This chassis carries everything in a 31 g toy quadcopter. Take the middle of the cross axle as datum, x along it, y forward, z up. Four motors, 6 mm across and 14 long, stand at x, y = ±20.25 with their tops at z 6.8; each weighs 1.9 g with its propeller and sees 100 times gravity in a drop. Their paired 0.6 mm leads run from the bottoms to a board, 21 x 27.5 x 0.8 mm plus a tongue at the rear, lying at z 3.6. The 2.3 mm axle, with a collar of 4 x 1.6 mm at its middle, is laid in from above and pushes endways or down with 24 N. Two covers clamp the chassis between z −1 and 0 at (0, 18.8) and (±8.8, −16.5). A battery 17 mm wide passes below, its top at z −4, under a 10 x 9 mm foam pad. Tools open along one line only; 200,000 are needed a year.

Motors, axle and board all go in along z, so the part is moulded in PA6 and drawn that way. Each motor gets a slit cup, which narrows to 5.8 mm and springs onto the 6 mm can. Two ledges stop the can, and two hooks on prongs reach 0.3 mm over its top. A wedge in the core forms the hooks without a slide.

The arms are channels, 3.2 mm wide and deep with 0.85 mm walls, and both leads lie in the 1.5 mm between. Where the leads rise through the arm, even the two walls alone carry the load: 1.9 N x 15 mm / 2.9 mm³ = 10 MPa in a drop, low for nylon.

The axle lies in a half-round bed, with its collar in a 1.7 mm pocket between two cheeks. A rim stiffens the 1 mm deck. Two posts take the board's screws and two have pegs. Under the deck are a seat for the pad, sloping at 8 degrees, and two ramps that guide the battery beneath it.

CAD program (build123d, mm):

```python
"""Frame."""

import math
from build123d import *

UP = (Align.CENTER, Align.CENTER, Align.MIN)
DOWN = (Align.CENTER, Align.CENTER, Align.MAX)
CATCH_PLAY = 0.2  # under the hooks, so that they always spring home
AXLE_D = 2.3
AXLE_COLLAR_D, AXLE_COLLAR_WIDTH = 4, 1.6  # upset on the axle's middle; it centres the chassis and takes the axle's endways push
MOTOR_PITCH = 40.5
MOTOR_R = MOTOR_PITCH / math.sqrt(2)
MOTOR_D, MOTOR_TOP = 6, 6.8  # coreless motor 0614
MOTOR_LENGTH = 14
PIP_D = 0.9
PIP_HEIGHT = 0.2
PIP_PITCH = 1.4
PIP_ON_ARM = 20.5
ROTORS = {"rear right": (1, -1, -1, 17), "front left": (-1, 1, -1, 60), "rear left": (-1, -1, 1, 11), "front right": (1, 1, 1, 1)}
FRAME_PARTING = -2.3
DECK_WIDTH, DECK_LENGTH, DECK_THICK = 21.4, 26, 1
FRAME_WALL, ROOT_R = 0.85, 0.3
ARM_WIDTH, ARM_DEPTH, ARM_EDGE = 3.2, 3.2, 0.3
ARM_FROM, ARM_FULL = 10, 13.5  # between them the arm deepens, clear of the cell
CHANNEL = ARM_WIDTH - 2 * FRAME_WALL
CUP_D, CUP_BOTTOM, CUP_TOP, CUP_DRAFT = 7.8, -8.9, 2.8, 0.6
CUP_BORE = 5.8  # at the ledges and under the hooks, where the slit cup and its prongs spring against the can
CUP_SLIT, CUP_RIB, CUP_BLEND = 2.2, 5.6, 1.5
LEDGE_GAP, LEAD_NOTCH_TOP = 3.9, -6.4
PRONG_WIDTH, PRONG_TOP, PRONG_ROOT_R = 3.1, 8.8, 0.8
HOOK_WIDTH, HOOK_REACH, HOOK_Z = 2.2, 0.3, MOTOR_TOP + CATCH_PLAY
SADDLE_D, CHEEK_LENGTH, COLLAR_PLAY = 4.4, 2.5, 0.1  # the axle's bed, and the cheeks on both sides of its collar
KEEL_LENGTH, KEEL_Z = 13, -4.5  # the rim is deeper under the axle's bed
ROOF_RIB_X, ROOF_RIB_Z = 3.5, -2.7  # two ramps lead the cell's nose under the pad, high enough for a swollen cell to pass
POST_D, POST_X, POST_Y, PEG_D = 3, 8.4, 3.8, 1.2
SCREW_POSTS = [(POST_X, POST_Y), (-POST_X, -POST_Y)]
PEG_POSTS = [(-POST_X, POST_Y), (POST_X, -POST_Y)]
RESTS, REST_D = [(6.1, -11.9), (-6.1, -11.9)], 1.4  # under the board where plug and switch are pushed
RISER_R = 14.3  # where the motor leads rise past the board's corners
PILOT_D = 1.1
CLEAR_D = 1.6
BOARD_SCREW = 4
NOSE_SCREW = (0, 18.8)
TAIL_SCREWS = [(8.8, -16.5), (-8.8, -16.5)]
SHELL_SCREWS = [NOSE_SCREW, *TAIL_SCREWS]
SCREW_BOSS_D = 3
BOARD_Z, BOARD_THICK = 3.6, 0.8
PAD_SIZE = (10, 9, 3)
PAD_FROM = 3
PAD_SLOPE = 8
LEAD_BEND = 1.9


def tan(degrees):
    return math.tan(math.radians(degrees))


def half_section(points):
    """A closed (radius, height) outline, ready to be revolved about z."""
    with BuildSketch(Plane.XZ) as section:
        Polygon(*points, align=None)
    return section.sketch


def pips(hand):
    """The mark of the way a motor turns, seen from above: one pip for clockwise, two in a row along +x for anticlockwise. It stands on z = 0, and reaches a little below."""
    with BuildPart() as marks:
        with Locations(*[(k * PIP_PITCH, 0, PIP_HEIGHT) for k in range(1 if hand < 0 else 2)]):
            Cone(PIP_D / 2 + 0.1, PIP_D / 2 - 0.1, 2 * PIP_HEIGHT, align=DOWN)
    return marks.part


def cup_rooms():
    """The motor's room in two parts with opposite draft: what opens upward, and the strip under the hooks that opens downward."""
    floor, hook = MOTOR_TOP - MOTOR_LENGTH, HOOK_Z
    with BuildPart() as wedge:
        with BuildSketch(Plane.XZ):
            Polygon((-LEDGE_GAP / 2 - 0.1, CUP_BOTTOM), (LEDGE_GAP / 2 + 0.1, CUP_BOTTOM), (HOOK_WIDTH / 2, hook), (-HOOK_WIDTH / 2, hook), align=None)
        extrude(amount=CUP_D, both=True)
    with BuildPart() as upward:
        with Locations((0, 0, floor)):
            Cone(CUP_BORE / 2, CUP_BORE / 2 + (PRONG_TOP - floor) * tan(CUP_DRAFT), PRONG_TOP - floor, rotation=(0, 0, 90), align=UP)
        add(wedge.part, mode=Mode.SUBTRACT)
    with BuildPart() as downward:
        with Locations((0, 0, hook)):
            Cone(CUP_BORE / 2 + (hook - CUP_BOTTOM) * tan(CUP_DRAFT), CUP_BORE / 2, hook - CUP_BOTTOM, align=DOWN)
        add(wedge.part, mode=Mode.INTERSECT)
    return upward.part, downward.part


def motor_cup():
    """One cup about its motor's axis, with +x pointing away from the body."""
    with BuildPart() as cup:
        with BuildSketch(Plane.XY.offset(FRAME_PARTING)) as foot:
            Circle(CUP_D / 2)
            Rectangle(CUP_RIB, ARM_WIDTH, align=(Align.MAX, Align.CENTER))
            fillet([v for v in foot.vertices() if -CUP_D / 2 < v.X < 0], CUP_BLEND)
            with Locations((-CUP_D / 2 + 0.1, 0)):  # the leads climb between two ribs
                Rectangle(CUP_RIB, CHANNEL, align=(Align.MAX, Align.CENTER), mode=Mode.SUBTRACT)
        extrude(amount=CUP_BOTTOM - FRAME_PARTING, taper=CUP_DRAFT)
        with Locations((0, 0, FRAME_PARTING)):
            Cone(CUP_D / 2, CUP_D / 2 - (PRONG_TOP - FRAME_PARTING) * tan(CUP_DRAFT), PRONG_TOP - FRAME_PARTING, align=UP)
        with BuildSketch(Plane.XZ) as cuts:
            # two prongs stay standing above the cup, and two slits let its lower half spring
            Polygon((PRONG_WIDTH / 2 + 0.1, CUP_TOP), (CUP_D, CUP_TOP), (CUP_D, PRONG_TOP), (PRONG_WIDTH / 2, PRONG_TOP), align=None)
            fillet(cuts.vertices().group_by(Axis.Y)[0].sort_by(Axis.X)[0], PRONG_ROOT_R)
            mirror(about=Plane.YZ)
            Polygon((-CUP_SLIT / 2 - 0.15, CUP_BOTTOM), (CUP_SLIT / 2 + 0.15, CUP_BOTTOM), (CUP_SLIT / 2, FRAME_PARTING), (-CUP_SLIT / 2, FRAME_PARTING), align=None)
        extrude(amount=CUP_D, both=True, mode=Mode.SUBTRACT)
        for room in cup_rooms():  # leaves two ledges for the can's rim to land on
            add(room, mode=Mode.SUBTRACT)
        with Locations((0, 0, CUP_BOTTOM)):  # way out for the leads
            Box(CUP_D / 2 + 0.2, CHANNEL - 0.1, LEAD_NOTCH_TOP - CUP_BOTTOM, align=(Align.MAX, Align.CENTER, Align.MIN), mode=Mode.SUBTRACT)
    with BuildPart() as hooks:  # they snap over the can's top
        back, tip, hook = CUP_BORE / 2 + 0.35, MOTOR_D / 2 - HOOK_REACH, HOOK_Z
        revolve(half_section([(back, hook), (tip, hook), (tip, hook + 0.5), (back - 0.15, PRONG_TOP - 0.2), (back, PRONG_TOP - 0.2)]), Axis.Z)
        Box(HOOK_WIDTH, CUP_D, 2 * PRONG_TOP, mode=Mode.INTERSECT)
        add(cup.part)
    return hooks.part


def frame_arm():
    """One arm with its cup, along +x: a channel that is open below."""
    with BuildPart() as arm:
        cup, rib = MOTOR_R - CUP_BORE / 2 - 0.25, MOTOR_R - CUP_RIB + 0.3
        with BuildSketch(Plane.XZ):
            Polygon((ARM_FROM, 0), (ARM_FROM, FRAME_PARTING), (ARM_FULL, -ARM_DEPTH), (rib, -ARM_DEPTH), (rib, FRAME_PARTING), (cup, FRAME_PARTING), (cup, 0), align=None)
        extrude(amount=ARM_WIDTH / 2, both=True)
        chamfer(arm.edges().filter_by(Axis.X).group_by(Axis.Z)[-1], ARM_EDGE)
        with Locations((ARM_FROM + 1, 0, -DECK_THICK)):
            Box(MOTOR_R - CUP_D / 2 + 0.1 - ARM_FROM - 1, CHANNEL, ARM_DEPTH, align=(Align.MIN, Align.CENTER, Align.MAX), mode=Mode.SUBTRACT)
        with Locations((MOTOR_R, 0, 0)):
            add(motor_cup())
    return arm.part


def deck_outline():
    with BuildSketch() as deck:
        RectangleRounded(DECK_WIDTH, DECK_LENGTH, 1)
        for x, y in SHELL_SCREWS:  # ears that the shell screws clamp
            with Locations((x, y - math.copysign(4, y))):
                SlotCenterToCenter(8, SCREW_BOSS_D + 0.2, rotation=90)
    return deck.sketch


def along_arm(side, end, out, across, z):
    """A point on the arm toward (side, end): out from the middle, across to its left, at height z."""
    return Vector(side * out - end * across, end * out + side * across, 0) / math.sqrt(2) + Vector(0, 0, z)


with BuildPart() as frame:
    extrude(deck_outline(), -DECK_THICK)
    with BuildSketch(Plane.XY.offset(-DECK_THICK)):  # stiffening rim
        RectangleRounded(DECK_WIDTH, DECK_LENGTH, 1)
        Rectangle(DECK_WIDTH - 2 * FRAME_WALL, DECK_LENGTH - 2 * FRAME_WALL, mode=Mode.SUBTRACT)
    extrude(amount=FRAME_PARTING + DECK_THICK)
    with BuildSketch(Plane.YZ.offset(DECK_WIDTH / 2), Plane.YZ.offset(FRAME_WALL - DECK_WIDTH / 2)):
        Polygon((-KEEL_LENGTH / 2, FRAME_PARTING), (-SADDLE_D / 2, KEEL_Z), (SADDLE_D / 2, KEEL_Z), (KEEL_LENGTH / 2, FRAME_PARTING), align=None)
    extrude(amount=FRAME_WALL, dir=(-1, 0, 0))
    with PolarLocations(0, 4, 45):
        add(frame_arm())
        with Locations((ARM_FROM + 1, 0, -DECK_THICK)):  # the channels run through the rim
            Box(8, CHANNEL, ARM_DEPTH, align=(Align.MIN, Align.CENTER, Align.MAX), mode=Mode.SUBTRACT)
        with Locations((RISER_R + 0.2, 0, 0)):  # and open upward at the board's corners
            Box(LEAD_BEND, CHANNEL, 2 * DECK_THICK, mode=Mode.SUBTRACT)
    for side, end, hand, _ in ROTORS.values():
        with Locations(Plane(along_arm(side, end, PIP_ON_ARM, 0, 0), x_dir=(side, end, 0))):
            add(pips(hand))
    # roof of the cell's bay: the pad's sloping seat, hollowed from above, and two ramps that lead to it
    width, length, _ = PAD_SIZE
    with BuildSketch(Plane.YZ):
        Polygon((PAD_FROM, -DECK_THICK), (DECK_LENGTH / 2 - 0.5, -DECK_THICK), (DECK_LENGTH / 2 - 0.5, -DECK_THICK - length * tan(PAD_SLOPE)),
                (PAD_FROM + length, -DECK_THICK - length * tan(PAD_SLOPE)), align=None)
    extrude(amount=width / 2 + 0.2, both=True)
    with BuildSketch(Plane.YZ):
        Polygon((PAD_FROM + 1, 0), (PAD_FROM + length, 0), (PAD_FROM + length, (1 - length) * tan(PAD_SLOPE)), align=None)
    extrude(amount=width / 2 + 0.2 - FRAME_WALL, both=True, mode=Mode.SUBTRACT)
    with BuildSketch(Plane.YZ.offset(ROOF_RIB_X), Plane.YZ.offset(-ROOF_RIB_X)):
        Polygon((0.5 - DECK_LENGTH / 2, -DECK_THICK), (0.5 - DECK_LENGTH / 2, FRAME_PARTING), (0, ROOF_RIB_Z), (PAD_FROM - 0.5, ROOF_RIB_Z), (PAD_FROM - 0.4, -DECK_THICK), align=None)
    extrude(amount=FRAME_WALL / 2, both=True)
    # the axle is laid into a half-round bed, with its collar between two cheeks; the upper cover holds it down
    pocket = AXLE_COLLAR_WIDTH + COLLAR_PLAY
    Cylinder(SADDLE_D / 2, DECK_WIDTH - FRAME_WALL, rotation=(0, 90, 0))
    Box(DECK_WIDTH, SADDLE_D, SADDLE_D, align=UP, mode=Mode.SUBTRACT)
    Box(pocket + 2 * CHEEK_LENGTH, SADDLE_D, AXLE_COLLAR_D / 2, align=UP)
    Cylinder(AXLE_D / 2, DECK_WIDTH, rotation=(0, 90, 0), mode=Mode.SUBTRACT)
    with BuildSketch(Plane.YZ):
        Polygon((-AXLE_D / 2, 0), (AXLE_D / 2, 0), (AXLE_D / 2 + 0.2, AXLE_COLLAR_D / 2), (-AXLE_D / 2 - 0.2, AXLE_COLLAR_D / 2), align=None)
    extrude(amount=DECK_WIDTH / 2, both=True, mode=Mode.SUBTRACT)
    Box(pocket, SADDLE_D + 0.2, 2 * SADDLE_D, mode=Mode.SUBTRACT)
    chamfer([e for e in frame.edges().filter_by(Axis.Y) if abs(e.center().Z - AXLE_COLLAR_D / 2) < 0.01 and abs(e.center().X) < pocket], 0.3)
    # posts for the board
    with Locations(*SCREW_POSTS, *PEG_POSTS):
        Cone(POST_D / 2, POST_D / 2 - 0.07, BOARD_Z, align=UP)
    with Locations(*RESTS):
        Cone(REST_D / 2, REST_D / 2 - 0.07, BOARD_Z, align=UP)
    roots = [Vector(place) for place in SCREW_POSTS + PEG_POSTS + RESTS]
    fillet([e for e in frame.edges().filter_by(GeomType.CIRCLE) if any((e.arc_center - root).length < 0.01 for root in roots)], ROOT_R)
    with Locations(*[(x, y, BOARD_Z) for x, y in PEG_POSTS]):
        Cylinder(PEG_D / 2, BOARD_THICK, align=UP)
        with Locations((0, 0, BOARD_THICK)):
            Cone(PEG_D / 2, PEG_D / 2 - 0.25, 0.4, align=UP)
    with Locations(*[(x, y, -DECK_THICK) for x, y in PEG_POSTS]):  # cored from below
        Cone(0.75, 0.65, BOARD_Z, align=UP, mode=Mode.SUBTRACT)
    with Locations(*[(x, y, BOARD_Z) for x, y in SCREW_POSTS]):
        Hole(PILOT_D / 2, BOARD_SCREW - 0.1)
    with Locations(*SHELL_SCREWS):
        Hole(CLEAR_D / 2, DECK_THICK)

result = frame.part
```
